A toothed wheel must drive a rubber track with steel links, whose pitch is 72 mm along a cord line 10 mm outside the track's inner face; the inner face runs at a radius of 116 mm, to match the wheel at the other end. The teeth enter holes 26 mm wide and 46 mm long, between guide horns that leave 26 mm free, and the wheel is mounted on a drum with a spigot of 137.5 mm diameter, 6 mm long, and a flange with eight 9 mm holes on a 156 mm circle. Peak torque is 435 N m either way, at up to 107 rpm in grit and water, it should be replaceable without touching the bearings, and 120 are needed a year.

The pitch gives the number of teeth: a cord radius of 126 mm has a circumference of 792 mm, which is eleven pitches of 72.

Grit between steel teeth and steel links makes wear the main question. So the wheel is laser-cut from 20 mm wear plate of 450 HB, which needs no hardening afterwards. It has 3 mm on each side in the track's holes.

The track lies on the root circle, and the teeth reach a radius of 132 mm. They are 36 mm wide at the root and 12 mm at the tip, so they enter the 46 mm holes freely and have metal to lose. Even if one tooth takes the full 3,450 N at its tip, its root bends with only 13 MPa.

The 138 mm bore slips over the spigot. Eight M8 threads in the plate take screws from the flange's side, so a worn ring can be taken off the drum and replaced. At peak torque each screw's place passes on 435 / 0.078 / 8 = 700 N, by friction under the clamped faces.

CAD program (CadQuery, mm):

```python
"""Sprocket."""

import math
import cadquery as cq

TEETH = 11
PATH_R = 116
DRUM_D = 138
SPROCKET_T, TIP_R, DRUM_PCD = 20, 132, 156


def polar(r, angle):
    return r * math.cos(math.radians(angle)), r * math.sin(math.radians(angle))


def bolt_circle(pcd, count, start=0):
    return [polar(pcd / 2, start + 360 * k / count) for k in range(count)]


DRUM_SCREWS = bolt_circle(DRUM_PCD, 8)

root = PATH_R - 0.1
pitch = 360 / TEETH
# radius and angle of each corner, from the tooth's centre line
tooth = [(root, -9), (root + 9, -6.2), (TIP_R, -2.6), (TIP_R, 2.6), (root + 9, 6.2), (root, 9)]

profile = cq.Workplane("XY", origin=(0, 0, -SPROCKET_T / 2)).moveTo(*polar(*tooth[0]))
for k in range(TEETH):
    for r, angle in tooth[1:]:
        profile = profile.lineTo(*polar(r, k * pitch + angle))
    profile = profile.threePointArc(polar(root, (k + 0.5) * pitch), polar(root, (k + 1) * pitch - 9))

sprocket = (
    profile.close()
    .extrude(SPROCKET_T)
    .faces(">Z")
    .workplane(origin=(0, 0, SPROCKET_T / 2))
    .hole(DRUM_D)
    .pushPoints(DRUM_SCREWS)
    .hole(8)  # M8
)

result = sprocket
```
